Two M16 bolts hold a robot's drive leg against the inner face of a hollow rail. This part lies under their heads, on the rail's outer face. Measure from the point on the rail's axis midway between the bolts, in mm.

- The bolts stand at ±76 along the rail.
- The rail is 63.5 high, with walls of 3.2. Solid tubes fill it round each bolt, flush with its face; their end rings are only 28 across.
- Each bolt pulls with at least 32 kN, and the leg tries to rock about the rail.
- Room: a sleeve on the rail begins 130 ahead, the tyre's top turns 71 below, and the gearbox comes down to 48 above.
- Mud and water from the tyre.
- Make 50 a year.

A bolt head on its own would press only on the tube's small end ring. As the leg rocks, the load should also reach the rail's wall above and below, so one plate spans both bolts and the full height of the rail.

It is 238 × 70 × 6 mm, laser-cut from S355 and powder-coated. The powder is masked off a band 54 mm high along the middle of the face that lies on the rail, and off a 30 mm circle round each hole under the heads. At 32 kN an M16 bolt with a grip of 68 mm is stretched by only some 0.07 mm, about the thickness of one coat, so a coat that creeps would slacken it. The designers of the rail and the leg are asked to leave these bare too where the bolts clamp them, and to seal the joint between them: a band 54 mm high and 232 mm long on both sides of the rail, from its rear end, the same on the leg's face against it, and a 32 mm circle under each nut's washer. The rail's corners are rounded by 6.4 mm, so the plate's top and bottom 8 mm stand clear of it and keep their powder. Sealant pressed into that groove, along both ends and round the heads, once the bolts are tight, keeps the water out. The rail ends 6 mm short of the plate's rear end, in a plastic plug that sealant hardly grips, so those 6 mm get their sealant just before the plate goes on. At 70 mm it covers the 63.5 mm rail with a little over, and it still clears the tyre by 36 mm and the gearbox by 13 mm. Its front end stops 11 mm short of the sleeve.

One plate instead of two large washers means one part to hold up while the bolts go in, and neither half can turn. The holes are 17 mm, at ±76 mm. They need no close fit, because the plate only spreads the clamping force and locates nothing.

CAD program (FreeCAD, mm):

```python
"""Leg clamp. z = 0 is its face on the rail, 25.4 out from the rail's axis; x runs along the rail, and y points up."""

import FreeCAD as App
import Part
from FreeCAD import Vector

PLATE_T = 6
CASE_W = 238
LEG_BOLT_XS, LEG_CLAMP_H = (-76, 76), 70
CLEAR = {3: 3.4, 4: 4.5, 5: 5.5, 6: 6.6, 8: 9, 10: 11, 12: 13, 14: 15, 16: 17, 20: 20.5, 32: 32.5}


# Powder-coated, but masked on a band 54 high along the middle of z = 0, and on a 30 circle round each hole at z = PLATE_T
clamp = Part.makeBox(CASE_W, LEG_CLAMP_H, PLATE_T, Vector(-CASE_W / 2, -LEG_CLAMP_H / 2, 0))
corners = [e for e in clamp.Edges if abs(e.CenterOfMass.z - PLATE_T / 2) < 1e-6]
clamp = clamp.makeFillet(5, corners)
for x in LEG_BOLT_XS:
    clamp = clamp.cut(Part.makeCylinder(CLEAR[16] / 2, PLATE_T + 2, Vector(x, 0, -1)))

result = clamp
Part.show(result)
```
